Each side of a lever's inner crank needs a hub that holds its pivot stud square. The crank plate is 2.28 mm thick with a 10.1 mm hole, and the hub must be fixed to it for good. From the plate's outer face to the housing's cheek is 5.56 mm, and the pair of hubs needs a little side play there. The stud is driven in from outside once the housing is in place; its knurled end is 7.05 mm in diameter and 7 mm long. On the plate's inner side a rod passes close by; on the hub's side nothing else comes within 15 mm of the axis. The stud presses sideways with up to 1,000 N. Make 6,000 a year.

The hub is joined to the plate by resistance welding, so I turn it from S235 bar, which welds well, and plate it together with the crank plate. A flat shoulder would have nothing to gather the welding current, and the weld could not be relied on. So the shoulder that meets the plate has a turned ring ridge, 0.5 mm high and 1 mm wide at its foot, on an 11.4 mm circle; it melts down as the hub is pressed home. Its 9 mm3 of metal is squeezed out round the body, where there is room. Any that stays under the shoulder takes up side play, so the welded hub may stand at most 5.5 mm off the plate's outer face.

The body is 12.7 mm in diameter and 5.4 mm long, leaving 0.15 mm to the cheek. A 10 mm spigot centres it in the plate. The spigot is 2.18 mm long, 0.1 mm less than the plate's thickness, so it cannot stand out on the side where the rod passes.

The 7.0 mm bore runs right through both. It gives the knurled stud 0.05 mm of interference and 7.6 mm of depth for its 7 mm. Spread evenly, the sideways pressure is 1,000/(7.05 x 7) = 20 MPa. But the cheek, 2.66 mm thick, loads the stud 0.15 + 1.33 = 1.5 mm outside the hub, 5.0 mm from the middle of the fit, so the pressure peaks at the bore's mouth at 20 x (1 + 6 x 5.0/7) = 106 MPa, still under half of S235's yield strength of 235 MPa. The body leaves 2.85 mm of wall around the first 5.4 mm of the press fit, and the spigot 1.5 mm around the last 1.6 mm.

The model, in build123d:

```python
"""Sector hub."""

from build123d import *

UP = (Align.CENTER, Align.CENTER, Align.MIN)
DOWN = (Align.CENTER, Align.CENTER, Align.MAX)
SNUG = 0.1
LOOSE = 0.3
HOUSING_W = 25.4
HOUSING_T = 2.66
SECTOR_GAP = 4.4
SECTOR_T = 2.28
HUB_D, HUB_PILOT, HUB_BORE = 12.7, 10, 7
RIDGE_D, RIDGE_W, RIDGE_H = 11.4, 1, 0.5  # gathers the welding current, and melts down
HUB_L = (HOUSING_W - SECTOR_GAP - LOOSE) / 2 - HOUSING_T - SECTOR_T

with BuildPart() as p:
    Cylinder(HUB_D / 2, HUB_L, align=UP)
    Cylinder(HUB_PILOT / 2, SECTOR_T - SNUG, align=DOWN)
    with BuildSketch(Plane.XZ):  # ring ridge on the shoulder
        Polygon(((RIDGE_D - RIDGE_W) / 2, 0), (RIDGE_D / 2, -RIDGE_H), ((RIDGE_D + RIDGE_W) / 2, 0), align=None)
    revolve(axis=Axis.Z)
    Hole(HUB_BORE / 2)

result = p.part
```
